Inside a tractor's rear final drive, something must keep the planet carrier from wandering outward along its shaft.

- Datum: the carrier's outer face, square to the shaft.
- The wheel hub's inner end faces it at 296.7 mm. Its flat land runs from 106 to 127 mm in diameter.
- A splined shaft, 100 mm over its teeth, joins carrier and hub and passes through the space.
- The carrier's face is flat from 102 mm outward; oil holes begin at 149 mm.
- The axle's fixed flange stands 1.3 mm outward of the datum. On the carrier's other side, the sun gear's end is 0.3 mm away.
- Carrier, shaft and hub turn together at up to 118 rpm, so nothing rubs.
- Load: end thrust only, and little of it, since the gears are straight-cut.
- Always in gear oil.
- 50 a year.

With only a small end thrust and no relative motion, a plain tube round the shaft is enough. It needs no groove or ring in the splines.

The shaft's 100 mm sets the bore: 101 mm slides over the teeth and lets them centre the tube. The outside has to reach the hub's land, which starts at 106 mm, and stay inside the oil holes at 149 mm. At 110 mm it does both, with a 2 mm wide ring of contact on the hub. That is narrow, but over 600 mm², so even 10 kN would press with only about 15 MPa.

So it is seamless S355 tube, 110 by 4.5 mm, sawn a little long, then faced square on a lathe to 296.7 ± 0.1 mm and deburred. The length is the one size that matters, since it sets where the carrier runs. A saw alone can miss by 0.5 mm, and a tube that much too long would push the carrier against the sun gear, 0.3 mm away. The surface stays bare, because it lives in oil.

CAD program (OpenSCAD, mm):

```openscad
// Carrier spacer.

$fn = 180;

PLANET_AT = 248;
PLANET_W = 55;
CARRIER_T = 40;
STUB_AT = 640;
END_PLAY = 0.3;
SPACER = [110, 4.5];

CARRIER_AT = PLANET_AT + PLANET_W + END_PLAY;

eps = 0.01;

module spacer(d, wall, length) {
    difference() {
        cylinder(d = d, h = length);
        translate([0, 0, -eps])
            cylinder(d = d - 2 * wall, h = length + 2 * eps);
    }
}

spacer(SPACER[0], SPACER[1], STUB_AT - CARRIER_AT - CARRIER_T);
```
